This plate carries everything on a small quadcopter. Datum: its centre, nose to +y, sizes in mm.

- Motors hang below at (±39.6, ±39.6), each on four M2 screws, fore, aft and at the sides, on a 9 or 12 circle. Their shaft clips need a 4.5 hole.
- M2-tapped standoffs: 27.7 out on both axes, (±9.6, 66.7) and (0, -59).
- Boards: M2 squares of 16 and 20; 25.5 and 26.5 turned 45 degrees.
- A 15 wide battery strap, either way round the centre.
- Two upright camera plates, 1.5 thick, inner faces at x = ±10.1, held between y = 44.6 and 61.2.
- Camera mount: M2 at (±10.2, 37.3), keys 9.9 x 2.3 along y at (±2.8, 36.4).
- Tail: an antenna lead near y = -37, and a key from y = -50 to -45, widening from 2.8 to 5.1.

Loads: 3 N up per motor, 50 N down on a rear one. Propellers draw air past it. Keep it light; 2,000 a year.

The 50 N push decides the material. With rear arms 5.4 mm wide in 2.5 mm sheet, the worst plain section lies 22 mm from the motor: 50 x 22 / (5.7 x 2.5² / 6) = 185 MPa. That would break phenolic laminate; 7075-T6 yields near 500 MPa. Narrow arms also leave the air free.

The plate is milled from sheet and anodised. From below it is pocketed 1.7 mm deep, leaving a 0.8 mm skin, with ribs under the board holes and standoffs. The front arms are braced to the nose, so they are channelled too; the rear arms stay solid.

The front pocket has a sharp corner at (±11, 18.1). With a 0.8 mm radius there and the 1.6 mm one beside it, the two would take up 4.7 mm of an edge 4.0 mm long, and the outline would double back 0.7 mm into a cusp that no cutter can follow. The 1.6 mm radius alone fits, with 3.9 mm. The sharp corner juts into the pocket, so a cutter can go round it.

Each motor pad has a 4.8 mm bore. Its holes on the two circles run into each other and form four waisted openings. The two larger board patterns share four short slots. Four strap slots, 16 x 2.3 mm, stand round the centre. The nose is a fork with notches for the camera plates, relieved at the corners, and a tapered tail window takes both lead and key.

The part in FreeCAD (millimetres):

```python
"""Top plate."""

from math import cos, radians, sin, tan
import FreeCAD as App
import Part
from FreeCAD import Vector

WHEELBASE = 112
MOTOR = round(WHEELBASE / 2 * cos(radians(45)), 1)  # x and y of the rotor axes
POST_R = 27.7  # four standoffs round the bay
NOSE_X, NOSE_Y = 9.6, 66.7
TAIL_Y = -59
MOTORS = [(MOTOR, MOTOR), (-MOTOR, MOTOR), (-MOTOR, -MOTOR), (MOTOR, -MOTOR)]
SIDE_POSTS = [(POST_R, 0), (-POST_R, 0)]
SPINE_POSTS = [(0, POST_R), (0, -POST_R)]
NOSE_POSTS = [(NOSE_X, NOSE_Y), (-NOSE_X, NOSE_Y)]
TAIL_POST = (0, TAIL_Y)
BAY_POSTS = SIDE_POSTS + SPINE_POSTS
END_POSTS = NOSE_POSTS + [TAIL_POST]
M2_CLOSE = 2.2
LEAD_IN = 0.3
TOP_T = 2.5
ARM_W, ARM_BLEND = 5.4, 5
MOTOR_PCDS, MOTOR_BORE = (9, 12), 4.8  # 4 x M2 on 9 mm and on 12 mm: motors of size 11xx to 15xx
LOBE_R, LOBE_FLANK, LOBE_HEEL, LOBE_BLEND = 2.35, 21, 8, 4.5
WAIST_R, EAR_R, EAR_ANGLE = 12, 2.3, 40
NOSE_R, NOSE_HEEL_R, BRACE_ANGLE, BRACE_W = 2.4, 2, 43.5, 4.1
CROTCH_R, TAIL_R, TAIL_ANGLE = 8.8, 2.6, 13
CAMERA_W = 20.2  # between the two camera plates: for a 20 mm FPV camera, or a 19 mm one with two 0.5 mm washers
FORK_BACK, FORK_FRONT = 44.6, 61.2  # the notch that keys a camera plate
FORK_W, NECK_W, NECK_STEP = 29, 24.8, 41.4
LEAD_NOTCH_Y, LEAD_NOTCH_ANGLE, LEAD_NOTCH_R = 41.6, 40, 3
BRACE_WINDOW_R = (2.3, 11.5, 3.8)
RELIEF_D, INSIDE_R = 1.5, 0.8
CENTRE_D = 14
BOARD_SQUARES, BOARD_DIAMONDS = (16, 20), (25.5, 26.5)  # M2 board patterns; the large ones stand at 45 degrees
STRAP_AT, STRAP_L, STRAP_W = 14.7, 16, 2.3
VENT_X, VENT_Y, VENT_L, VENT_W = 6.2, 24.6, 10, 3.2
TIE_X, TIE_Y, TIE_L, TIE_W = 2.8, 36.4, 10, 2.4
FORK_HOLES = [(14.5, 56.4), (14.5, 59.5)]
HIP_WINDOW = [(15.9, -9.1, 1.2), (16.9, -18.7, 1.3), (11.6, -19.7, 9), (4.3, -24.6, 0.9), (10.3, -15.6, 20)]
TAIL_WINDOW_Y, TAIL_WINDOW_R, TAIL_RAIL = -31.5, 1.3, 3.2
POCKET_DEEP, POCKET_RIB, POCKET_R = 1.7, 4.4, 1.6
POCKET_SIDE, POCKET_EAR, POCKET_HIP = 20.7, 25.5, -9.3
POCKET_NECK, POCKET_CHEST, POCKET_NOSE, POCKET_TAIL = 11, 18.1, 30.4, -15.5
CHANNEL_AT, CHANNEL_L, CHANNEL_W = 37, 20, 2.6  # under the braced front arms
CHEEK_T = 1.5
MOUNT_X = 10.2
MOUNT_Y = 37.3
MOUNT_SCREWS = [(MOUNT_X, MOUNT_Y), (-MOUNT_X, MOUNT_Y)]


def edge(point, heading, aside=0.0):
    """A straight edge with that heading, which passes so far to the left of the point."""
    return point[0] - aside * sin(radians(heading)), point[1] + aside * cos(radians(heading)), heading


def meet(a, b):
    """Where two edges cross."""
    run = ((b[0] - a[0]) * sin(radians(b[2])) - (b[1] - a[1]) * cos(radians(b[2]))) / sin(radians(b[2] - a[2]))
    return a[0] + run * cos(radians(a[2])), a[1] + run * sin(radians(a[2]))


def corners(*run):
    """Corners (x, y, radius) of a run of edge, radius, edge, radius, ..., edge."""
    return [(*meet(a, b), radius) for a, radius, b in zip(run[::2], run[1::2], run[2::2])]


def both_sides(half):
    """The right half of an outline, closed by its mirror image."""
    return half + [(-x, y, r) for x, y, r in reversed(half) if abs(x) > 1e-6]


def rounded(points):
    """The face inside corners (x, y, radius)."""
    ends, arcs = [], []
    for before, (x, y, r), after in zip(points[-1:] + points, points, points[1:] + points[:1]):
        here = Vector(x, y, 0)
        back = (Vector(before[0], before[1], 0) - here).normalize()
        on = (Vector(after[0], after[1], 0) - here).normalize()
        half = back.getAngle(on) / 2
        reach = r / tan(half)
        start, end = here + back * reach, here + on * reach
        ends.append((start, end))
        if r:
            middle = here + (back + on).normalize() * (r / sin(half) - r)
            arcs.append(Part.Arc(start, middle, end).toShape())
        else:
            arcs.append(None)
    edges = []
    for arc, (_, start), (end, _) in zip(arcs, ends, ends[1:] + ends[:1]):
        if arc:
            edges.append(arc)
        if (end - start).Length > 1e-6:
            edges.append(Part.LineSegment(start, end).toShape())
    return Part.Face(Part.Wire(edges))


def slot(point, way, length, width):
    """The face of a slot of that overall length, which points that way."""
    centre = Vector(point[0], point[1], 0)
    along = Vector(cos(radians(way)), sin(radians(way)), 0)
    aside = Vector(-along.y, along.x, 0) * (width / 2)
    tip = along * (length / 2)
    a, b = centre - along * ((length - width) / 2), centre + along * ((length - width) / 2)
    return Part.Face(Part.Wire([
        Part.LineSegment(a - aside, b - aside).toShape(),
        Part.Arc(b - aside, centre + tip, b + aside).toShape(),
        Part.LineSegment(b + aside, a + aside).toShape(),
        Part.Arc(a + aside, centre - tip, a - aside).toShape()]))


def polar(radius, way, centre=(0, 0)):
    return centre[0] + radius * cos(radians(way)), centre[1] + radius * sin(radians(way))


def left_and_right(points):
    return points + [(-x, *rest) for x, *rest in points]


def square(side):
    return [(sx * side / 2, sy * side / 2) for sx, sy in ((1, 1), (-1, 1), (-1, -1), (1, -1))]


def diamond(side):
    r = side * cos(radians(45))
    return [(r, 0), (0, r), (-r, 0), (0, -r)]


MIDDLE = edge((0, 0), 90)
TAIL_EDGE = edge(TAIL_POST, 270 - TAIL_ANGLE, TAIL_R)
FORK_RELIEFS = left_and_right([(CAMERA_W / 2 + CHEEK_T, y) for y in (FORK_BACK + RELIEF_D / 2, FORK_FRONT - RELIEF_D / 2)])
TOP_HOLES = BAY_POSTS + END_POSTS + MOUNT_SCREWS + left_and_right(FORK_HOLES) + [p for s in BOARD_SQUARES for p in square(s)]


def lobes(motor, ways):
    """The edges of a motor pad, clockwise round the lobes that point those ways."""
    run = []
    for way in ways:
        hole = polar(MOTOR_PCDS[1] / 2, way, motor)
        rise = way - (90 - LOBE_HEEL if way == ways[0] else LOBE_FLANK)
        fall = way + 180 + (90 - LOBE_HEEL if way == ways[-1] else LOBE_FLANK)
        run += [edge(hole, rise, LOBE_R), LOBE_R, edge(hole, fall, LOBE_R), LOBE_BLEND]
    return run[:-1]


def top_outline():
    front, rear, nose, ear = MOTORS[0], MOTORS[3], NOSE_POSTS[0], SIDE_POSTS[0]
    return rounded(both_sides(corners(
        MIDDLE, LEAD_NOTCH_R, edge((0, LEAD_NOTCH_Y), LEAD_NOTCH_ANGLE), LEAD_NOTCH_R,
        edge((0, FORK_BACK), 0), 0, edge((CAMERA_W / 2 + CHEEK_T, 0), 90), 0,
        edge((0, FORK_FRONT), 180), LEAD_IN, edge((CAMERA_W / 2, 0), 90), INSIDE_R,
        edge(nose, 180, NOSE_R), NOSE_HEEL_R, edge(nose, 90, NOSE_R), NOSE_R, edge(nose, -BRACE_ANGLE, NOSE_R), ARM_BLEND,
        *lobes(front, (90, 0, -90)), ARM_BLEND, edge(front, 225, ARM_W / 2), WAIST_R,
        edge(ear, -EAR_ANGLE, EAR_R), EAR_R, edge(ear, 180 + EAR_ANGLE, EAR_R), WAIST_R,
        edge(rear, -45, ARM_W / 2), ARM_BLEND, *lobes(rear, (90, 0, -90, -180)), ARM_BLEND,
        edge(rear, 135, ARM_W / 2), CROTCH_R, TAIL_EDGE, TAIL_R, MIDDLE)))


def top_windows():
    """The openings behind the braces, in the hips, and in the tail for the antenna lead."""
    neck = edge((NECK_W / 2, 0), 270)
    brace = corners(
        neck, BRACE_WINDOW_R[0], edge(MOTORS[0], 45, ARM_W / 2), BRACE_WINDOW_R[1],
        edge(NOSE_POSTS[0], 180 - BRACE_ANGLE, BRACE_W - NOSE_R), BRACE_WINDOW_R[2],
        edge((FORK_W / 2, 0), 270), INSIDE_R, edge((FORK_W / 2, NECK_STEP), 225), INSIDE_R, neck)
    rail = edge(TAIL_POST, 270 - TAIL_ANGLE, TAIL_R - TAIL_RAIL)
    tail = corners(edge((0, TAIL_WINDOW_Y), 0), TAIL_WINDOW_R, rail, TAIL_WINDOW_R, MIDDLE)
    pairs = [[(side * x, y, r) for x, y, r in window] for window in (brace, HIP_WINDOW) for side in (1, -1)]
    return [rounded(window) for window in pairs + [both_sides(tail)]]


def top_slots():
    """The battery strap slots, the vents and the cable tie slots."""
    slots = [slot(polar(STRAP_AT, way), way + 90, STRAP_L, STRAP_W) for way in (0, 90, 180, 270)]
    slots += [slot(p, 90, VENT_L, VENT_W) for p in left_and_right([(VENT_X, VENT_Y)])]
    slots += [slot(p, 90, TIE_L, TIE_W) for p in left_and_right([(TIE_X, TIE_Y)])]
    return slots


def top_pockets():
    """The four fields between the ribs: right, left, front and rear."""
    half = POCKET_RIB / 2
    diagonal = {way: edge((0, 0), way, half) for way in (45, 135, 225, 315)}
    back_along = {way: edge((0, 0), way + 180, half) for way in diagonal}
    side = corners(
        diagonal[315], POCKET_R, edge((0, POCKET_HIP), 0), POCKET_R, edge((POCKET_SIDE, 0), 90), POCKET_R,
        edge((0, -half), 180), INSIDE_R, edge((STRAP_AT, 0), 90), INSIDE_R, edge((0, half), 0), POCKET_R,
        edge((POCKET_EAR, half), 135), WAIST_R / 2, edge((POCKET_SIDE, 0), 90), POCKET_R, back_along[45], POCKET_R, diagonal[315])
    front = corners(
        MIDDLE, POCKET_R, diagonal[45], POCKET_R, edge((0, POCKET_CHEST), 180), 0, edge((POCKET_NECK, 0), 90), POCKET_R,  # sharp: no room for a second radius
        edge((0, POCKET_NOSE), 180), POCKET_R, edge((half, 0), 270), INSIDE_R, edge((0, STRAP_AT), 180))
    rear = corners(MIDDLE, POCKET_R, back_along[315], POCKET_R, edge((POCKET_NECK - half, POCKET_TAIL), 225), POCKET_R, edge((0, POCKET_TAIL), 180))
    return [rounded(field) for field in (side, [(-x, y, r) for x, y, r in side], both_sides(front), both_sides(rear))]


def top_channels():
    return [slot(polar(CHANNEL_AT, way), way, CHANNEL_L, CHANNEL_W) for way in (45, 135)]


def extruded(faces, height):
    return [face.extrude(Vector(0, 0, height)) for face in faces]


def drill(point, diameter):
    return Part.makeCylinder(diameter / 2, TOP_T, Vector(point[0], point[1], 0))


near, far = (diamond(side)[0][0] for side in BOARD_DIAMONDS)
plate = top_outline().extrude(Vector(0, 0, TOP_T))
plate = plate.cut(extruded(top_windows(), TOP_T))
plate = plate.cut(extruded(top_slots(), TOP_T))
plate = plate.cut(extruded(top_pockets(), POCKET_DEEP))
plate = plate.cut(extruded(top_channels(), POCKET_DEEP))

holes = [drill((0, 0), CENTRE_D)]
holes += extruded([slot(polar((near + far) / 2, way), way, far - near + M2_CLOSE, M2_CLOSE) for way in (0, 90, 180, 270)], TOP_T)
for motor in MOTORS:
    holes.append(drill(motor, MOTOR_BORE))
    for pcd in MOTOR_PCDS:
        holes += [drill(polar(pcd / 2, way, motor), M2_CLOSE) for way in (0, 90, 180, 270)]
holes += [drill(p, M2_CLOSE) for p in TOP_HOLES]
holes += [drill(p, RELIEF_D) for p in FORK_RELIEFS]
plate = plate.cut(holes)

result = plate.removeSplitter()
Part.show(result)
```
